This head closes the rear of a small air cylinder and lets the air in. Measure from its outer face; angles run clockwise from the port, seen from the rod side.

- Port: radial, 1/8 NPT, 13.8 bar at most.
- Tube: 28.525 mm outside, 26.97 inside, standing at 3.3 mm, with a 28 x 1.2 O-ring round it.
- Piston: 26.67 mm across, stops at 2.6 mm on its flat rear face, which starts at 11.5 mm diameter. Air must get behind it.
- Four 7.94 mm spacers end at 11.7 mm, on a 40.2 mm circle, first at 22.5°. A 4-40 cap screw passes through each.
- Four 6-32 cap screws on a 42.93 mm circle, first at 45°.

All screw heads stay below the outer face. Limits: 60 mm across, 50 g. Damp air. We need 4,000 a year.

The port decides the size. Its hole is 9.5 mm deep, and 0.6 mm of wall must remain before the O-ring's groove, whose radius is 15.2 mm. That makes the head 50.55 mm across. A thickness of 12.7 mm leaves 1.3 mm on either side of the 10.1 mm thread.

Steel would break the 50 g limit, so it is turned from 6061-T6 bar and clear anodised against damp.

The piston lands on a 16 mm pad. Round it a relief goes down to 1.8 mm from the outer face, so air reaches the piston's rim at rest. The 2.4 mm passage from the port sits low, at 3.1 mm, to open into that relief below the tube's end. At 13.8 bar the thin floor sees about 1.24 × 1.38 × 13.7² / 1.8² = 99 MPa, which the alloy carries.

Seats 1 mm deep locate the spacers. Counterbores of 3.1 and 3.7 mm sink the two sets of screw heads.

CAD program (FreeCAD, mm):

```python
"""Rear head. Outer face on z = 0; the pocket opens upward."""

import math

import FreeCAD as App
import Part
from FreeCAD import Vector

INCH = 25.4
HEAD_D = 50.55
HEAD_T = INCH / 2
RIM_CHAMFER = 0.3
LEAD_IN = 0.3                   # usual chamfer of bores, seats and ends that go together
HOLES = 4
MOUNT_CIRCLE = 42.93            # 1.69 in
MOUNT_D = 3.9
MOUNT_BORE_D, MOUNT_BORE_DEPTH = 6, 3.7  # the screw's head seats on its floor
MOUNT_CHAMFER = 0.2
PORT_ANGLE = -90
MOUNT_ANGLE = PORT_ANGLE + 45
TIE_CIRCLE = 40.2
TIE_ANGLE = PORT_ANGLE - 22.5
SPACER_SEAT_D, SPACER_SEAT_DEPTH = 8.1, 1  # locate the spacers, which clock this head to the one at the cylinder's front
SCREW_CLEAR_D = 3.3             # in the spacers and the rear head
COUNTERBORE_D, COUNTERBORE_DEPTH = 5.2, 3.1
PORT_Z = HEAD_T / 2
PORT_D = 10.1
PORT_THREAD_L = 7.9                                         # of full thread: one turn past wrench tight
PORT_MOUTH_D = 11
PORT_DRILL_D = 8.95
PORT_DRILL_DEPTH = 9.5                                      # its flat floor leaves room for the tap's lead
PASSAGE_D, PASSAGE_DEPTH = 2.4, 12.4                        # from the port on past the tube's end
REAR_PASSAGE_Z = 3.1                                        # low, to open behind the resting piston
SEAT_D = 9 / 8 * INCH
SEAL_GROOVE_D, SEAL_GROOVE_W, SEAL_LAND = 30.4, 1.6, 1.1
RELIEF_D, RELIEF_Z = 27.4, 1.8  # the ring that lets air behind the piston, inside the ledge that the tube stands on
PAD_Z, PAD_D = 2.6, 16          # the piston's home stop
REAR_SHOULDER_Z = 3.3


def turned(section):
    """The solid of revolution about Z of a half section, given as (radius, z) points."""
    points = [Vector(r, 0, z) for r, z in section]
    face = Part.Face(Part.makePolygon(points + points[:1]))
    return face.revolve(Vector(0, 0, 0), Vector(0, 0, 1), 360)


def polar(shape, circle_d, angle):
    """Copies of a shape, evenly spaced on a circle about Z from the given angle."""
    first = shape.translated(Vector(circle_d / 2, 0, 0))
    return [first.rotated(Vector(0, 0, 0), Vector(0, 0, 1), angle + i * 360 / HOLES) for i in range(HOLES)]


def port_plane(z):
    """On the rim of a head at height z, looking into the port."""
    a = math.radians(PORT_ANGLE)
    out = Vector(math.cos(a), math.sin(a), 0)
    return App.Placement(out * (HEAD_D / 2) + Vector(0, 0, z), App.Rotation(Vector(0, 0, 1), out * -1))


def port_section():
    """Half the section of a port, x across and y inward: countersink, thread and tap drill."""
    return [(0, 0), (PORT_MOUTH_D / 2, 0), (PORT_D / 2, (PORT_MOUTH_D - PORT_D) / 2), (PORT_D / 2, PORT_THREAD_L),
            (PORT_DRILL_D / 2, PORT_THREAD_L), (PORT_DRILL_D / 2, PORT_DRILL_DEPTH), (0, PORT_DRILL_DEPTH)]


groove_top = HEAD_T - SEAL_LAND
groove_bottom = groove_top - SEAL_GROOVE_W
head = turned([
    (0, 0),
    (HEAD_D / 2 - RIM_CHAMFER, 0),
    (HEAD_D / 2, RIM_CHAMFER),
    (HEAD_D / 2, HEAD_T - RIM_CHAMFER),
    (HEAD_D / 2 - RIM_CHAMFER, HEAD_T),
    # Tube seat, and the groove of its seal
    (SEAT_D / 2 + LEAD_IN, HEAD_T),
    (SEAT_D / 2, HEAD_T - LEAD_IN),
    (SEAT_D / 2, groove_top),
    (SEAL_GROOVE_D / 2, groove_top),
    (SEAL_GROOVE_D / 2, groove_bottom),
    (SEAT_D / 2, groove_bottom),
    (SEAT_D / 2, REAR_SHOULDER_Z),
    # Air relief, and the stop pad in its middle
    (RELIEF_D / 2, REAR_SHOULDER_Z),
    (RELIEF_D / 2, RELIEF_Z),
    (PAD_D / 2, RELIEF_Z),
    (PAD_D / 2, PAD_Z),
    (0, PAD_Z),
])

# Mounting holes
mount = turned([
    (0, 0),
    (MOUNT_BORE_D / 2 + MOUNT_CHAMFER, 0),
    (MOUNT_BORE_D / 2, MOUNT_CHAMFER),
    (MOUNT_BORE_D / 2, MOUNT_BORE_DEPTH),
    (MOUNT_D / 2, MOUNT_BORE_DEPTH),
    (MOUNT_D / 2, HEAD_T - MOUNT_CHAMFER),
    (MOUNT_D / 2 + MOUNT_CHAMFER, HEAD_T),
    (0, HEAD_T),
])
head = head.cut(polar(mount, MOUNT_CIRCLE, MOUNT_ANGLE))

# Port and its passage
port = turned(port_section())
port.Placement = port_plane(PORT_Z)
head = head.cut(port)
passage = Part.makeCylinder(PASSAGE_D / 2, PASSAGE_DEPTH)
passage.Placement = port_plane(REAR_PASSAGE_Z)
head = head.cut(passage)

# Body screws, sunk in the outer face, and the spacers' seats
spacer_seat_z = HEAD_T - SPACER_SEAT_DEPTH
screw = turned([
    (0, 0),
    (COUNTERBORE_D / 2 + LEAD_IN, 0),
    (COUNTERBORE_D / 2, LEAD_IN),
    (COUNTERBORE_D / 2, COUNTERBORE_DEPTH),
    (SCREW_CLEAR_D / 2, COUNTERBORE_DEPTH),
    (SCREW_CLEAR_D / 2, spacer_seat_z - LEAD_IN),
    (SCREW_CLEAR_D / 2 + LEAD_IN, spacer_seat_z),
    (SPACER_SEAT_D / 2, spacer_seat_z),
    (SPACER_SEAT_D / 2, HEAD_T),
    (0, HEAD_T),
])
head = head.cut(polar(screw, TIE_CIRCLE, TIE_ANGLE))

result = head
Part.show(result)
```
